Inside a small gearbox, a wheel sits keyed on the 12 mm end of a shaft, and a switch flag 1 mm thick with a 12.1 mm bore lies on the wheel's upper face. This part must centre the flag, press it flat and hold the wheel down on the shaft, whose end lies 0.3 mm below the wheel's face and has an M4 thread. Directly above, the end of a motor's shaft stands only 4 mm over the wheel's face, and a pin 2 mm thick rises through the flag at a radius of 12 mm. The gearbox is dry and covered. 400 a year are wanted.

Three jobs and 4 mm of height call for one turned disc with a spigot. The spigot is 12.0 across and 1 high, and centres the flag. The disc above it is 17 across and 2.5 thick, and presses on the flag.

The spigot is as high as the flag is thick, yet it does not take the clamping force: it stands over the shaft's end, 0.3 away. The screw's pull therefore goes through disc and flag into the wheel.

The whole is 3.5 high. An M4 countersink sinks the screw's head flush, so 0.5 mm remains to the motor's shaft; a raised head would hit it. The disc's edge passes the pin by 2.5 mm.

Stainless steel 303 turns cleanly from bar, with spigot and bore in line, and needs no finish.

The part in build123d (millimetres):

```python
"""End plate."""

import math
from dataclasses import dataclass
from build123d import *

DOWN = (0, 0, -1)
UNDER = (Align.CENTER, Align.CENTER, Align.MAX)
PITCH = {2: 0.4, 2.5: 0.45, 3: 0.5, 4: 0.7, 5: 0.8, 6: 1}  # ISO 261 coarse threads
CLEARANCE = {2: 2.4, 2.5: 2.9, 3: 3.4, 4: 4.5, 5: 5.5, 6: 6.6}  # ISO 273 medium
SUNK_HEAD = 2.24  # ISO 10642 head, in thread diameters


@dataclass(frozen=True)
class Holes:
    """Like holes: their mouths, the way that the drill goes, their diameter and depth."""
    at: list
    way: tuple
    d: float
    depth: float
    kind: str = "drilled"  # drilled, tapped, reamed, bored or flat-bottomed
    blind: bool = False
    sink: float = 0  # diameter of the countersink
    recess: tuple = (0, 0)  # diameter and depth of the counterbore

    def seats(self, lift=0):
        """Where the screws' heads bear; lift is the thickness of what lies on the mouths."""
        out = -Vector(self.way)
        return [Plane(Vector(p) + out * (lift - self.recess[1]), z_dir=out).location for p in self.at]


def clear(m, at, way, depth, sunk=False, recess=(0, 0)):
    return Holes(at, way, CLEARANCE[m], depth, sink=round(SUNK_HEAD * m, 2) * sunk, recess=recess)


def drill(*groups):
    """Cuts the holes from the piece that is being built."""
    for h in groups:
        with Locations(*h.seats(h.recess[1] + 0.5)):
            Cylinder(h.d / 2, h.depth + (0.5 if h.blind else 1), align=UNDER, mode=Mode.SUBTRACT)
            if h.kind == "tapped" and h.blind:
                Cylinder((h.d - PITCH[h.d]) / 2, h.depth + 0.5 + 2 * PITCH[h.d], align=UNDER, mode=Mode.SUBTRACT)
            if h.sink:
                Cone(h.d / 2, h.sink / 2 + 0.5, (h.sink - h.d) / 2 + 0.5, align=UNDER, mode=Mode.SUBTRACT)
            if h.recess[0]:
                Cylinder(h.recess[0] / 2, h.recess[1] + 0.5, align=UNDER, mode=Mode.SUBTRACT)


def outline(points):
    """A face within corners (x, y) or (x, y, corner radius)."""
    edges, ends = [], []
    for before, corner, after in zip(points[-1:] + points, points, points[1:] + points[:1]):
        p = Vector(*corner[:2])
        if len(corner) == 2:
            ends.append((p, p))
            continue
        a, b = (Vector(*before[:2]) - p).normalized(), (Vector(*after[:2]) - p).normalized()
        half = math.acos(a.dot(b)) / 2
        reach = corner[2] / math.tan(half)
        ends.append((p + a * reach, p + b * reach))
        edges.append(Edge.make_three_point_arc(ends[-1][0], p + (a + b).normalized() * corner[2] * (1 / math.sin(half) - 1), ends[-1][1]))
    edges += [Edge.make_line(u[1], v[0]) for u, v in zip(ends, ends[1:] + ends[:1]) if (u[1] - v[0]).length > 1e-6]
    face = Face(Wire(edges))
    return face if face.normal_at().Z > 0 else -face


FLAG_T = 1
FLAG_BORE = 12.1
END_PLATE_R, END_PLATE_T = 8.5, 2.5  # it centres the flag, and presses it flat on the wheel's face
END_PLATE_PROFILE = [(CLEARANCE[4] / 2, 0), (FLAG_BORE / 2 - 0.35, 0), (FLAG_BORE / 2 - 0.05, 0.3), (FLAG_BORE / 2 - 0.05, FLAG_T), (END_PLATE_R, FLAG_T), (END_PLATE_R, FLAG_T + END_PLATE_T), (CLEARANCE[4] / 2, FLAG_T + END_PLATE_T)]
END_PLATE_HOLE = clear(4, [(0, 0, FLAG_T + END_PLATE_T)], DOWN, FLAG_T + END_PLATE_T, True)

with BuildPart() as plate:
    revolve(Plane.XZ * outline(END_PLATE_PROFILE), Axis.Z)
    drill(END_PLATE_HOLE)

result = plate.part
```
